Needed: the closed-end plate of a five-vane air motor, 8,000 a year. Heights are from its running face; angles run with the rotor, clockwise seen from the cap, from the line where rotor and bore nearly touch.
- Housing bore 34.5 mm. A cap presses on the plate outside 29.5 mm diameter.
- Bearing 7 x 19 x 6, fixed on the shaft, from 3.3 to 9.3 mm. It must be free to float endways.
- A 2 mm pin in the cylinder, at 0 degrees and radius 13.2, stands out 3 mm and sets the angle.
- Rotor 21.84 mm across, with slots down to radius 4.5. The vanes have no springs, so feed air must start them outward. Feed enters the cells at 45 and 90 degrees. At this plate the vanes' inner ends lie at radius 5.9 at 50 degrees and 7.9 at 135.
- Oil mist, 15,700 rpm.

Vanes without springs stay in their slots until something lifts them. A groove 1 mm deep and 2.5 mm wide in the running face does it. It picks up feed air at the rotor's rim at 50 degrees, leads it in to radius 6, and follows that radius to 135 degrees, under the vanes that should be moving out.

The plate is turned from 11SMnPb30, the groove and pin hole are milled, and the running face is ground. The bearing's seat is 19.006 mm, so the outer ring slides. Its floor lies at 3 mm, which leaves the bearing 0.3 mm to float.

The flange is 4.5 mm thick and takes the cap's force outside the 24 mm boss. The pin hole is 2.2 mm and goes right through, so the 3 mm of pin never touches bottom.

The part in CadQuery (millimetres):

```python
"""Rear plate. Its running face is at z = 0 and its boss points to +Z.

The brief's 0 degrees lies at -X, and its angles run clockwise seen from +Z.
"""

from math import cos, hypot, radians, sin
import cadquery as cq

SLIP = 0.03  # comes off a shaft that slides into its bore
FLOAT = 0.006
EDGE = 0.4  # chamfer of turned pieces
MOTOR_D = 34.5
REAR_BEARING = (7, 19, 6, 10.8)
TIP_GAP = 0.08
ECCENTRIC = 1.5
CYLINDER_BORE = 25
DOWEL_R = 13.2
DOWEL_HOLE = 2.2
REAR_FLANGE = 4.5
REAR_WEB = 3
REAR_BOSS = 24
BEARING_RELIEF = 0.5
START_W, START_DEPTH, START_R, START_ARC = 2.5, 1, 6, (50, 135)  # groove that leads air under the vanes
ROTOR_D = CYLINDER_BORE - 2 * (ECCENTRIC + TIP_GAP)


def polar(radius, angle):
    return radius * cos(radians(angle)), radius * sin(radians(angle))


def chamfered(outline):
    """Corners (diameter, z) of a turned outline; a third number chamfers that corner."""
    corners = []
    for k, (d, z, *size) in enumerate(outline):
        for other in (outline[k - 1], outline[(k + 1) % len(outline)]) if size else ():
            share = size[0] / hypot((other[0] - d) / 2, other[1] - z)
            corners.append((d + (other[0] - d) * share, z + (other[1] - z) * share))
        corners += [] if size else [(d, z)]
    return corners


def half_section(outline):
    return cq.Workplane("XZ").polyline([(d / 2, z) for d, z in chamfered(outline)]).close()


def plate_outline(bore, flange, boss, web, bearing, hole, proud=0):
    """An end plate from its running face: flange, boss, and a bearing seat whose floor touches the outer ring only."""
    top, seat, relief = web + bearing[2] - proud, bearing[1] + FLOAT, bearing[1] - 3
    outside = [(hole, 0), (bore - SLIP, 0, EDGE), (bore - SLIP, flange, EDGE), (boss, flange), (boss, top, 0.3)]
    return outside + [(seat, top, 0.3), (seat, web), (relief, web), (relief, web - BEARING_RELIEF), (hole, web - BEARING_RELIEF)]


def arc_slot(radius, width, start, end):
    """Outline of a round-ended slot that runs clockwise about the origin."""
    inner, outer, middle = radius - width / 2, radius + width / 2, (start + end) / 2
    cap = hypot(radius, width / 2)
    (sx, sy), (ex, ey) = polar(radius, start), polar(radius, end)
    (sdx, sdy), (edx, edy) = polar(width / 2, start + 90), polar(width / 2, end - 90)
    return (
        cq.Workplane("XY")
        .moveTo(*polar(outer, start))
        .threePointArc(polar(outer, middle), polar(outer, end))
        .threePointArc((ex + edx, ey + edy), polar(inner, end))
        .threePointArc(polar(inner, middle), polar(inner, start))
        .threePointArc((sx + sdx, sy + sdy), polar(outer, start))
        .close()
    )


REAR_PLATE = plate_outline(MOTOR_D, REAR_FLANGE, REAR_BOSS, REAR_WEB, REAR_BEARING, REAR_BEARING[0] + 1)
START_FROM, START_TO = (180 - a for a in START_ARC)

plate = half_section(REAR_PLATE).revolve(360, (0, 0, 0), (0, 1, 0))
dowel_hole = cq.Workplane("XY").center(-DOWEL_R, 0).circle(DOWEL_HOLE / 2).extrude(REAR_FLANGE)

lead_in = (
    cq.Workplane("XY")
    .center(*polar((ROTOR_D / 2 + START_R) / 2, START_FROM))
    .slot2D(ROTOR_D / 2 - START_R + START_W, START_W, START_FROM)
    .extrude(START_DEPTH)
)
groove = arc_slot(START_R, START_W, START_FROM, START_TO).extrude(START_DEPTH).union(lead_in)

result = plate.cut(dowel_hole).cut(groove)
```
